Our cleaning robot's two drive wheels sit on arms that share one cross shaft. Please design the bracket that holds an end of that shaft under the frame; there's one at each end, so 400 a year.

Take the shaft's axis as datum. The frame is a flat 6 mm aluminium plate, its underside 94 mm above the axis, and you may drill it. The 16 mm shaft turns in a flanged plain bush: 18 mm outside, 11 mm long, with a 1 mm flange of 24 mm that faces the arm. The two brackets stand about 385 mm apart, and the shaft must turn freely in both.

The shaft pulls down with 140 N. When the tyres scrub sideways, one bracket may take 180 N along the shaft. Stay within 25 mm fore and aft of the axis and 20 mm below it. Expect dust and damp floors.

The sideways push decides the section: 180 N × 94 mm = 17 N m at the plate. I use 12 mm 6061 plate, which also covers the 11 mm bush, and widen it from 32 mm at the eye to 44 mm at the top. Where the screw and dowel holes leave 28 mm of width, the stress is 17,000 / (28 × 12²/6) = 25 MPa, far below yield.

Two M6 screws, 28 mm apart, come down through the frame into the top edge. They resist the tipping with a lever of only 6 mm, so they share 2.8 kN, and their threads are 16 mm deep.

Screw holes have play, and the two bores must line up. A 4 mm dowel between the screws places the bracket, but doesn't keep it from turning about the dowel: in 6.6 mm holes the screws leave 0.3 mm at 14 mm, or 1.2° each way, and the shaft would bind. So put the shaft through both brackets first, and tighten the screws while it still turns freely.

The outline is laser-cut. The top edge is then milled square, because it sets the bracket upright, and the 18 mm seat is bored from that edge so that the height of 94 mm holds.

The part in CadQuery (millimetres):

```python
"""Swing hanger."""

import math
import cadquery as cq

SIDES = (1, -1)  # left, right
PITCH = {3: 0.5, 4: 0.7, 5: 0.8, 6: 1, 8: 1.25}
PLATE_Z = 130
SWING_Z = 36
SWING_SEAT = 18
SWING_HANGER_T, SWING_HANGER_W, SWING_HANGER_R, SWING_HANGER_PITCH = 12, 44, 16, 28
DOWEL = (4, 12)
DOWEL_SUNK = 7
DOWEL_SEAT = 3.98


def sin(angle):
    return math.sin(math.radians(angle))


def cos(angle):
    return math.cos(math.radians(angle))


def tan(angle):
    return math.tan(math.radians(angle))


def drilled(d, depth, core_d, core_depth):
    """A blind hole below z = 0, over a deeper core hole that ends in the drill's point."""
    return (
        cq.Workplane("XZ")
        .polyline([
            (0, 0),
            (d / 2, 0),
            (d / 2, -depth),
            (core_d / 2, -depth),
            (core_d / 2, -core_depth),
            (0, -core_depth - core_d / 2 / tan(59)),
        ])
        .close()
        .revolve(360, (0, 0), (0, 1))
    )


def tapped(m, depth):
    """A blind thread below z = 0, over its deeper core hole."""
    return drilled(m, depth, round(m - PITCH[m], 1), depth + 3 * PITCH[m])


SWING_HANGER = (SWING_HANGER_R, SWING_HANGER_W, PLATE_Z - SWING_Z)
HANGER_KNEE = 8


def hanger(eye, w, high, thickness):
    """The eye, with straight flanks that run tangent to the knees below the square head."""
    knee = high - HANGER_KNEE
    x = w / 2 - HANGER_KNEE
    way = math.degrees(math.atan2(knee, x) - math.acos((eye - HANGER_KNEE) / math.hypot(x, knee)))

    def on_eye(side):
        return side * eye * cos(way), eye * sin(way)

    def on_knee(side, angle):
        return side * (x + HANGER_KNEE * cos(angle)), knee + HANGER_KNEE * sin(angle)

    return (
        cq.Workplane("YZ")
        .moveTo(*on_eye(1))
        .lineTo(*on_knee(1, way))
        .threePointArc(on_knee(1, way / 2), (w / 2, knee))
        .lineTo(w / 2, high)
        .lineTo(-w / 2, high)
        .lineTo(-w / 2, knee)
        .threePointArc(on_knee(-1, way / 2), on_knee(-1, way))
        .lineTo(*on_eye(-1))
        .threePointArc((0, -eye), on_eye(1))
        .close()
        .extrude(thickness / 2, both=True)
    )


sizes = SWING_HANGER
thickness = SWING_HANGER_T
bore = SWING_SEAT
pitch = SWING_HANGER_PITCH
m = 6
thread_l = 16

high = sizes[-1]
piece = hanger(*sizes, thickness)
piece = piece.cut(cq.Workplane("YZ").circle(bore / 2).extrude(thickness, both=True))
for s in SIDES:
    piece = piece.cut(tapped(m, thread_l).translate((0, s * pitch / 2, high)))
piece = piece.cut(
    drilled(DOWEL_SEAT, DOWEL_SUNK + 1, DOWEL[0] - 0.2, DOWEL_SUNK + 2).translate((0, 0, high))
)

result = piece
```
